This piece is the top and left wall of a bench chiller's case; a separate right wall is joined to it at z 329. Datum: bench level, middle of the width, front edge; x right, y back, z up.

Case outside: 196 wide, 254 deep, z 4 to 338. The front panel's edge rises upright to z 276, then slopes back at 40° to y 63.

M3 threads wait behind the left wall at (y, z) 12, 125; 44, 301; 243, 62; 243, 301, and under the top at x 0, y 70 and 243. A 2 mm floor rests on the left wall's foot at z 5.5, with threads at x −89, y 8, 51, 146, 216.

A tank bead of 42 passes the top at (−59, 206), with M3 threads ±19.5 in x and ±24 in y from it. M5 handle screws at (±52, 132) pull 360 N upward through a bar beneath. Two fans of 114 bore blow out left at y 92, z 95.5 and 216.5. Heads on top and wall must lie flush. Yearly need: 2,000.

The piece is all flat faces, so I cut it from 1.5 mm 5052 aluminium and bend it three times at 1.5 mm inner radius: the top's two edges and the left wall's foot. The foot turns in 15 mm, so the floor rests on metal and its screws do not carry the lift.

On the right the top turns down and ends about 6 mm below its bend. The weld to the right wall then lies on flat sheet, where it can be dressed.

Ten M3 holes are countersunk to 5.5 mm for small-head screws. From a 3.4 mm hole at 90° that is 1.05 mm deep, and leaves a 0.45 mm land in the sheet. The 6.7 mm head of a socket screw would cut right through.

The tank's hole is 43 mm, 0.5 mm clear of the bead all round. The fan openings are 115 mm, so the wall does not mask the 114 mm bores. The front edge is cut to the front panel's slope in the flat blank.

The model, in OpenSCAD:

```openscad
// Cover.

$fn = 96;

T = 1.5;
BEND_R = 1.5;
BEND = T + BEND_R;
M3_CLEAR = 3.4;
M5_CLEAR = 5.5;
FLUSH_HEAD = 5.5;  // countersink for small-head M3 screws, which leaves a land in the sheet
HALF_W = 98;
DEPTH = 254;
BOTTOM = 4;
TOP = 338;
TOP_FRONT = 63;
KNEE = 276;
SLOPE = 40;
SEAM_Z = KNEE + TOP_FRONT * tan(SLOPE);  // so deep a U strikes the brake's ram: the right side is welded on here and dressed flush
RETURN_W = 15;
BASE_Z = BOTTOM + T;
UPPER_ROW = 301;
REAR_ROW = 243;
UNDER_ROW = 89;
HANDLE_Y = 132;
HANDLE_BOLT = 52;
FAN_Y = 92;
MID_Z = 156;
FAN_PITCH = 121;
FAN_OPENING = 115;
TANK_X = -59;
TANK_Y = 206;
NECK_HOLE = 43;
TANK_SCREWS = [39, 48];
eps = 0.01;

// Places on the outer skin, with z pointing out of the sheet.
module left_side(y, z) {
    translate([-HALF_W, y, z]) rotate([0, -90, 0]) children();
}

module top_side(x, y) {
    translate([x, y, TOP]) children();
}

module hole(d) {
    translate([0, 0, -T - eps]) cylinder(d = d, h = T + 2 * eps);
}

module flush_hole() {
    hole(M3_CLEAR);
    translate([0, 0, -FLUSH_HEAD / 2])
        cylinder(r1 = 0, r2 = FLUSH_HEAD / 2 + eps, h = FLUSH_HEAD / 2 + eps);
}

module section() {
    difference() {
        translate([0, (TOP + BOTTOM) / 2]) difference() {
            offset(r = BEND) square([2 * (HALF_W - BEND), TOP - BOTTOM - 2 * BEND], center = true);
            offset(r = BEND_R) square([2 * (HALF_W - BEND), TOP - BOTTOM - 2 * BEND], center = true);
        }
        translate([0, BOTTOM]) square([2 * (HALF_W - RETURN_W), 4 * T], center = true);
    }
}

module sloped_front() {
    rotate([90, 0, 90]) linear_extrude(2 * HALF_W + 2, center = true)
        polygon([[-1, KNEE - tan(SLOPE)], [TOP_FRONT, SEAM_Z], [TOP_FRONT, TOP + 1], [-1, TOP + 1]]);
}

module right_side() {
    translate([HALF_W / 2, -1, SEAM_Z - TOP]) cube([HALF_W, DEPTH + 2, TOP]);
    // clears the corner where the seam meets the slope
    translate([HALF_W / 2, -1, KNEE]) cube([HALF_W, TOP_FRONT + 1, TOP - KNEE + 1]);
}

module cover_holes() {
    // fans
    for (s = [-1, 1])
        left_side(FAN_Y, MID_Z + s * FAN_PITCH / 2) hole(FAN_OPENING, $fn = 192);

    // tank neck and handle
    top_side(TANK_X, TANK_Y) hole(NECK_HOLE);
    for (s = [-1, 1])
        top_side(s * HANDLE_BOLT, HANDLE_Y) hole(M5_CLEAR);

    // screws from below
    for (y = [8, 51, 146, 216])
        translate([-UNDER_ROW, y, BASE_Z]) hole(M3_CLEAR);

    // bezel
    for (p = [[12, 125], [44, UPPER_ROW]])
        left_side(p[0], p[1]) flush_hole();
    top_side(0, 70) flush_hole();

    // rear
    for (z = [62, UPPER_ROW])
        left_side(REAR_ROW, z) flush_hole();
    top_side(0, REAR_ROW) flush_hole();

    // tank
    for (a = [-1, 1], b = [-1, 1])
        top_side(TANK_X + a * TANK_SCREWS[0] / 2, TANK_Y + b * TANK_SCREWS[1] / 2) flush_hole();
}

difference() {
    translate([0, DEPTH, 0]) rotate([90, 0, 0]) linear_extrude(DEPTH) section();
    sloped_front();
    cover_holes();
    right_side();
}
```
